A forked robot wrist is turned by a reducer inside one of its cheeks. This part closes that cheek and passes the torque from reducer to fork.

The cheek's outer face is the datum.

- Cheek: bore 112 mm; eight M5 threads on a 125 mm circle.
- Reducer output: 60 mm across, its face 2 mm outside the datum, with eight M6 threads on a 44 mm circle, at the same angles as the M5.
- The reducer's fixed case, 86 mm across, ends 1 mm inside the datum and may not be touched.
- Fork and output each have their own bearing already and may be up to 0.1 mm out of line. Along the axis the fork has 0.3 mm of float. This part goes on last and may not force them.
- A 6 mm gauge pin must pass at 62.5 mm from the axis, midway between two M5 threads.
- Peak torque 178 N m, both ways. Splashes.
- No screw heads may stand out.
- 300 a year.

Torque comes in on a small circle and leaves on a large one, so a solid disc is the shortest way between. It is 139 mm across and 14 mm thick, turned from 6061-T6 bar and painted. Spigot and seat are cut in one chucking.

A recess of 60 mm, 2 mm deep, sits on the reducer's output. The spigot in the cheek's bore is only 111.7 mm: its 0.3 mm of play lets the disc follow the output, and the fork stays where its bearing holds it. The M5 then clamp it wherever it has settled. Along the axis they draw the floating fork up to the disc, so neither bearing is forced. Inside the spigot the disc is hollowed to nearly 100 mm, clear of the fixed case.

The inner screws decide the grip. 178 N m at 22 mm radius is 8.1 kN, or 1 kN for each of eight M6, which friction carries. At the rim each M5 has 360 N. All heads lie in counterbores, and a 6.6 mm hole lets the gauge pin through.

The model, in build123d:

```python
"""Bend cover."""

import functools
import math
from collections import namedtuple
from build123d import *

BASE = Location()
LEAD = 0.5  # lead-in chamfer
DRILL_POINT = 140
CLEARANCE = {3: 3.4, 4: 4.5, 5: 5.5, 6: 6.6, 8: 9, 10: 11, 12: 13.5, 20: 22}
COUNTERBORE = {4: 8, 5: 9.5, 6: 11, 8: 14, 10: 18, 12: 20}
WAYS = {"+X": (1, 0, 0), "-X": (-1, 0, 0), "+Y": (0, 1, 0), "-Y": (0, -1, 0), "+Z": (0, 0, 1), "-Z": (0, 0, -1)}
Bolts = namedtuple("Bolts", "size length grip seats")  # seats lie on the joint face, with z toward the head
Drilling = namedtuple("Drilling", "mouth d depth thread tapped blind point reamed", defaults=(0, 0, False, DRILL_POINT, False))  # mouth: z points out of the hole


def facing(way, x=0, y=0, z=0):
    """A place whose z points that way."""
    return Plane(origin=(x, y, z), x_dir=(0, 1, 0) if "X" in way else (1, 0, 0), z_dir=WAYS[way]).location


def polar(r, angle):
    return r * math.cos(math.radians(angle)), r * math.sin(math.radians(angle))


def ring(place, circle, count, start=0):
    return [place * Pos(*polar(circle / 2, start + 360 * k / count)) for k in range(count)]


def cleared(bolts, own=BASE, sunk=0, under=0):
    """Their clearance holes, with counterbores sunk so deep; under: the part of the grip that other pieces take."""
    mouths = [own.inverse() * seat * Pos(0, 0, bolts.grip + sunk) for seat in bolts.seats]
    holes = [Drilling(mouth, CLEARANCE[bolts.size], bolts.grip + sunk - under) for mouth in mouths]
    return holes + [Drilling(mouth, COUNTERBORE[bolts.size], sunk) for mouth in mouths if sunk]


@functools.cache
def hole_shape(d, depth, thread, thread_depth, blind, point):
    tip = d / 2 / math.tan(math.radians(point / 2)) if blind else 0
    wide = (thread or d) / 2
    step = [(wide, -thread_depth), (d / 2, -thread_depth), (d / 2, -depth)] if thread and blind else [(wide, -depth)]
    outline = Wire.make_polygon([(r, 0, z) for r, z in [(0, 0), (wide, 0), *step, (0, -depth - tip)]])
    return Solid.revolve(Face(outline), 360, Axis.Z)


def drill(holes):
    """Cuts these holes in the part being built."""
    for size in sorted({h.d for h in holes}):
        add([hole_shape(*h[1:7]).moved(h.mouth) for h in holes if h.d == size], mode=Mode.SUBTRACT)


def turned(profile, place=BASE, mode=Mode.ADD):
    """Revolves an outline of (radius, height) about the z of that place."""
    plane = Plane(place * Rot(90, 0, 0))
    with BuildSketch(plane) as section:
        with BuildLine():
            Polyline(*profile, close=True)
        make_face()
    revolve(section.sketch, axis=Axis(place.position, Plane(place).z_dir), mode=mode)


Wave = namedtuple("Wave", "name ratio flange_d flange inner_d inner outer_d outer output face shaft shaft_end case_circle output_circle grams")
J5_REDUCER = Wave("strain wave reducer size 25, 80:1, high-torque series, input shaft and cross roller bearing, 82 N m", 80, 107, 10, 80, 9, 86, 27, 60, 30, 14, 24, 96, 44, (850, 450, 200))
KEYS = {12: (4, 4, 2.5), 14: (5, 5, 3), 19: (6, 6, 3.5), 22: (6, 6, 3.5), 25: (8, 5, 3.1)}


def key_place(key):
    return Pos(key.shaft / 2 - KEYS[key.shaft][2], 0, key.middle)


def cut_keyseat(key):
    with BuildSketch(Plane(key_place(key) * facing("+X"))) as seat:
        SlotOverall(key.length, KEYS[key.shaft][0], rotation=90)
    extrude(seat.sketch, amount=key.shaft, mode=Mode.SUBTRACT)


def make_turned(outside, inside=(), holes=(), keys=()):
    """A turned piece: its outside and its bore, both from the low end to the high one."""
    with BuildPart() as part:
        turned([*outside, *(inside[::-1] or [(0, outside[-1][1]), (0, outside[0][1])])])
        for key in keys:
            cut_keyseat(key)
        drill(holes)
    return part.part


J5_ZERO_PIN = 6
SPIGOT = 4
DRUM_SIDE = 44
CHEEK_OUT = 72
CHEEK_BORE = 112
BEND_COVER_D, BEND_COVER, BEND_COVER_PLAY, BEND_COVER_CIRCLE = 139, 14, 0.3, 125
J5_REDUCER_PLACE = facing("+Y", y=DRUM_SIDE)
BEND_COVER_PLACE = facing("+Y", y=CHEEK_OUT)
BEND_SEAT = DRUM_SIDE + J5_REDUCER.face - CHEEK_OUT
J5_OUTPUT_SCREWS = Bolts(6, 16, 5.5, ring(J5_REDUCER_PLACE * Pos(0, 0, J5_REDUCER.face), J5_REDUCER.output_circle, 8, 22.5))
BEND_COVER_SCREWS = Bolts(5, 20, 8.5, ring(BEND_COVER_PLACE, BEND_COVER_CIRCLE, 8, 22.5))


def bend_cover_profile():
    """The outside, and the floor of its two recesses from the spigot's end inward."""
    pilot, r, seat = (CHEEK_BORE - BEND_COVER_PLAY) / 2, BEND_COVER_D / 2, J5_REDUCER.output / 2
    return ([(pilot - LEAD, -SPIGOT), (pilot, LEAD - SPIGOT), (pilot, 0), (r, 0), (r, BEND_COVER - 1.5), (r - 1.5, BEND_COVER)],
            [(pilot - 6, -SPIGOT), (pilot - 6, 0), (seat + LEAD, 0), (seat, LEAD), (seat, BEND_SEAT), (0, BEND_SEAT), (0, BEND_COVER)])


BEND_COVER_HOLES = [
    *cleared(BEND_COVER_SCREWS, BEND_COVER_PLACE, sunk=BEND_COVER - BEND_COVER_SCREWS.grip), *cleared(J5_OUTPUT_SCREWS, BEND_COVER_PLACE, sunk=BEND_COVER - BEND_SEAT - J5_OUTPUT_SCREWS.grip),
    Drilling(Pos(BEND_COVER_CIRCLE / 2, 0, BEND_COVER), CLEARANCE[J5_ZERO_PIN], BEND_COVER),
]

result = make_turned(*bend_cover_profile(), BEND_COVER_HOLES)
```
